Datum: mounting face z = 0, motor axis at x = y = 0, z towards the motor.

- Job: encloses a greased two-stage reduction and carries the whole gear motor on a machine plate.
- Machine: four M6 bolts on a 104 mm circle at 45°, entering 18 mm; plate hole 36 mm at (18, 0).
- Motor: joint at z = 65; spigot 83 h7 × 2, then a 79.3 nose to 3.2 deep with a 1.5 O-ring. Its four M6 screws share the bolt axes and end at z = 19.1.
- Output axis (18, 0): shaft Ø15, out through the front; bearing 32 × 9 from z = 4; seal 24 × 5 from z = -3; wheel Ø41.2, z 24 to 40.
- Countershaft axis (-0.19, -21.28): bearing 19 × 6 from z = 7, 0.5 shim before it; wheel Ø35, z 41 to 53.
- Bearing plate Ø79 rests at z = 57.5; M3 screws at radius 35, 50° and 230°; 3 mm dowels at 130° and 310°.
- Loads: 930 N across the output bearing, 300 N across the other.
- Body within 90 mm square; light; 30,000 a year.

At 30,000 a year and with weight to save, I die-cast it in A380 and machine only the seats, faces and holes. Both bearing seats and the seal seat open towards the motor, so one set-up bores them with their axes parallel.

The two wheels reach almost 39 mm from the motor axis, so the room is a round bore of about 79 mm with 1° of draft. Four posts grow from its wall to carry the bearing plate.

Each corner has one M6 thread, 32 mm deep, used from both ends. The machine's bolt takes the front 18 mm and the motor's screw holds by about 12 mm at the back. Behind the threads the corners are cored out to 2.5 mm outer walls, and pockets beside the threads remove more thick metal.

A boss of 34 mm, 6 high, carries the seal forward into the plate's 36 mm hole. The mounting face is relieved by 0.8 mm in the middle, so it bears near the bolts.

The model, in CadQuery:

```python
"""Gear case."""

import cadquery as cq
from math import acos, copysign, cos, degrees, radians, sin, tan

FRAME, FRAME_R, BOLT_CIRCLE = 90, 7.5, 104
TAP_DRILL = {3: 2.5, 4: 3.3, 6: 5}
STOCK, WALL, BLEND, EDGE = 0.5, 3, 0.8, 0.5  # on castings: machining stock, wall, fillet; chamfer of turned ends
DRAFT = 2
CASE_DRAFT = 1
LEAD_IN = 30
B698_D, B698_W = 19, 6  # outside diameter, width
B6002_D, B6002_W = 32, 9
H7 = 0.01
OUTPUT_SEAL_D = 24
SHIM_T = 0.5


def polar(r, angle):
    return r * cos(radians(angle)), r * sin(radians(angle))


def pitch(module, teeth, helix):
    """The pitch radius of a gear."""
    return module * teeth / 2 / cos(radians(helix))


PINION_1, WHEEL_1 = (0.8, 10, 20), (0.8, 40, -20)  # module, teeth, helix
PINION_2, WHEEL_2 = (1, 16, 0), (1, 40, 0)
OFFSET = 18
CENTRES_1, CENTRES_2 = pitch(*PINION_1) + pitch(*WHEEL_1), pitch(*PINION_2) + pitch(*WHEEL_2)
OUTPUT_AT = (OFFSET, 0)
COUNTER_AT = polar(CENTRES_1, -degrees(acos((CENTRES_1**2 + OFFSET**2 - CENTRES_2**2) / (2 * CENTRES_1 * OFFSET))))
CASE_L, CASE_FLOOR = 65, 4
BOSS_D, BOSS_H, BOSS_HOLE = 34, 6, 16
RELIEF_W, RELIEF_H, RELIEF_D, RELIEF_DEPTH = 60, 83, 82, 0.8
BOLTS = [polar(BOLT_CIRCLE / 2, 45 + 90 * k) for k in range(4)]
BOLT_THREAD, BOLT_SINK, REAR_SINK, BOLT_CORE_D, BOLT_CORE_L = 32, 9, 7, 4.6, 15  # 32 and 15 are depths, the others diameters
SPIGOT_D = 83
RECESS_DEPTH = 3.2
ROOM_D = 79.6
CASE_WALL, CORNER_D = 2.5, 86  # the corners are cored out behind the threads
POCKET_L, POCKET_W, POCKET_R, POCKET_ANGLE = 9, 5, 46.3, 10  # and beside them
POST_W, POST_R, POST_ANGLES = 7, 35, (50, 130, 230, 310)  # they carry the bearing plate
PLATE_SCREWS, DOWELS = [[polar(POST_R, a) for a in POST_ANGLES[k::2]] for k in (0, 1)]
DOWEL_D = 3
DOWEL_DEPTH = 6
DOWEL_DRILL = 2.8
DOWEL_HOLE = 7
POST_THREAD = 7.5
POST_HOLE = 10
FRONT_SEAT_Z = 13
OUTPUT_SEAL_Z = -3
OUTPUT_SEAT = [(B6002_D + H7, FRONT_SEAT_Z - B6002_W), (OUTPUT_SEAL_D, OUTPUT_SEAL_Z), (BOSS_HOLE, -BOSS_H - 1)]
COUNTER_SEAT = [(B698_D + H7, FRONT_SEAT_Z - B698_W - SHIM_T)]
PLATE_Z = 57.5


def turned(*points):
    """The solid of an outline of (radius, z) points."""
    return cq.Workplane("XZ").polyline(points).close().revolve(360, (0, 0, 0), (0, 1, 0))


def stepped(start, steps, stock=0, draft=0):
    """A stepped shaft or bore; with stock and draft, the core that casts that bore."""
    lift = stock if start > steps[0][1] else -stock
    points = [(0, start + lift)]
    for d, end in steps:
        r = d / 2 - stock
        points += [(r, start + lift), (r - abs(end - start) * tan(radians(draft)), end + lift)]
        start = end
    return turned(*points, (0, start + lift))


def seat_line(start, steps, lead=EDGE):
    """The (radius, z) points of a stepped bore that has a lead-in at each mouth."""
    points = []
    for d, end in steps:
        points += [(round(d / 2 + lead, 3), start), (d / 2, start + copysign(lead / tan(radians(LEAD_IN)), end - start)), (d / 2, end)]
        start = end
    return list(dict.fromkeys(points))


def bored(start, steps, lead=EDGE):
    return turned((0, start), *seat_line(start, steps, lead), (0, steps[-1][1]))


def level(z):
    """A workplane at one height."""
    return cq.Workplane("XY", origin=(0, 0, z))


def case_room():
    """The core of the gear room, with the posts and the bearing bosses left out."""
    room = stepped(CASE_L - RECESS_DEPTH + STOCK, [(ROOM_D - 0.1, CASE_FLOOR)], draft=CASE_DRAFT)

    spread = PLATE_Z * tan(radians(CASE_DRAFT))  # the posts widen towards the floor
    post = (
        level(STOCK)
        .center(POST_R + POST_W / 2, 0)
        .slot2D(2 * (POST_W + spread), POST_W + 2 * spread)
        .extrude(PLATE_Z, taper=CASE_DRAFT)
    )
    for a in POST_ANGLES:
        room = room.cut(post.rotate((0, 0, 0), (0, 0, 1), a))

    spread = FRONT_SEAT_Z * tan(radians(DRAFT))  # and so do the bosses
    bosses = (
        cq.Sketch()
        .push([OUTPUT_AT])
        .circle(B6002_D / 2 + CASE_WALL + spread)
        .reset()
        .push([COUNTER_AT])
        .circle(B698_D / 2 + CASE_WALL + spread)
        .reset()
        .clean()
        .vertices()
        .fillet(WALL - spread)
        .reset()
    )
    room = room.cut(level(0).placeSketch(bosses).extrude(FRONT_SEAT_Z, taper=DRAFT))
    return room.faces("<Z").edges().fillet(BLEND)


def case_casting():
    outline = cq.Sketch().rect(FRAME, FRAME).vertices().fillet(FRAME_R).reset()
    case = (
        level(CASE_L + STOCK)
        .placeSketch(outline)
        .extrude(-CASE_L - 2 * STOCK, taper=CASE_DRAFT)
        .faces("<Z")
        .edges()
        .fillet(BLEND + STOCK)
    )

    relief = cq.Sketch().rect(RELIEF_W, RELIEF_H).circle(RELIEF_D / 2).clean().vertices().fillet(2).reset()
    case = case.cut(level(-STOCK).placeSketch(relief).extrude(STOCK + RELIEF_DEPTH, taper=10))
    boss = stepped(RELIEF_DEPTH, [(BOSS_D + 2 * STOCK, -BOSS_H)], draft=DRAFT)
    case = case.union(boss.translate((*OUTPUT_AT, 0)))

    case = case.cut(case_room())
    case = case.cut(stepped(CASE_L, [(SPIGOT_D, CASE_L - RECESS_DEPTH)], STOCK, DRAFT))
    for at, seat in (OUTPUT_AT, OUTPUT_SEAT), (COUNTER_AT, COUNTER_SEAT):
        case = case.cut(stepped(FRONT_SEAT_Z, seat, STOCK, DRAFT).translate((*at, 0)))

    corners = (
        cq.Sketch()
        .rect(FRAME - 2 * CASE_WALL, FRAME - 2 * CASE_WALL)
        .circle(CORNER_D / 2, mode="s")
        .vertices()
        .fillet(WALL)
        .reset()
    )
    case = case.cut(level(CASE_L + STOCK).placeSketch(corners).extrude(BOLT_THREAD - CASE_L - STOCK, taper=CASE_DRAFT))
    for side in (-POCKET_ANGLE, POCKET_ANGLE):
        case = case.cut(
            level(BOLT_THREAD)
            .polarArray(POCKET_R, 45 + side, 360, 4)
            .slot2D(POCKET_L, POCKET_W, 90)
            .extrude(CASE_FLOOR - BOLT_THREAD, taper=CASE_DRAFT)
        )

    case = case.cut(level(-STOCK).pushPoints(BOLTS).circle(BOLT_CORE_D / 2).extrude(BOLT_CORE_L, taper=DRAFT))
    case = case.cut(level(BOLT_THREAD).pushPoints(BOLTS).circle(BOLT_CORE_D / 2).extrude(-BOLT_CORE_L, taper=DRAFT))
    sink = turned((0, 0), (REAR_SINK / 2, 0), (0, -REAR_SINK / 2))
    for x, y in BOLTS:
        case = case.cut(sink.translate((x, y, BOLT_THREAD)))
    return case


def blind_hole(d, depth, drill, drill_depth):
    """A tapped or reamed hole down from z = 0, which ends in the drill's point."""
    return turned((0, 0), (d / 2, 0), (d / 2, -depth), (drill / 2, -depth), (drill / 2, -drill_depth), (0, -drill_depth - 0.3 * drill))


longest = cq.selectors.LengthNthSelector(-1)

case = case_casting().cut(level(CASE_L).rect(2 * FRAME, 2 * FRAME).extrude(4 * STOCK))
case = case.newObject(case.faces(">Z").val().outerWire().Edges()).chamfer(EDGE)

case = case.cut(level(0).rect(FRAME, FRAME).moveTo(*OUTPUT_AT).circle(BOSS_D / 2).extrude(-BOSS_H))
case = case.faces("<Z").edges(longest).chamfer(EDGE)

case = case.cut(stepped(CASE_L, [(SPIGOT_D, CASE_L - RECESS_DEPTH), (ROOM_D, PLATE_Z)]))
case = case.faces(">Z").edges(longest).chamfer(EDGE)  # mouth of the recess

for at, seat in (OUTPUT_AT, OUTPUT_SEAT), (COUNTER_AT, COUNTER_SEAT):
    case = case.cut(stepped(FRONT_SEAT_Z, seat).translate((*at, 0)))
    case = case.cut(bored(FRONT_SEAT_Z, seat[:2]).translate((*at, 0)))

for x, y in BOLTS:  # M6: the machine's bolts enter in front, the motor's from behind
    case = case.cut(stepped(0, [(6, BOLT_THREAD)]).translate((x, y, 0)))
    case = case.cut(turned((0, 0), (BOLT_SINK / 2, 0), (0, BOLT_SINK / 2)).translate((x, y, 0)))

for x, y in PLATE_SCREWS:
    case = case.cut(blind_hole(3, POST_THREAD, TAP_DRILL[3], POST_HOLE).translate((x, y, PLATE_Z)))
for x, y in DOWELS:
    case = case.cut(blind_hole(DOWEL_D, DOWEL_DEPTH, DOWEL_DRILL, DOWEL_HOLE).translate((x, y, PLATE_Z)))

result = case
```
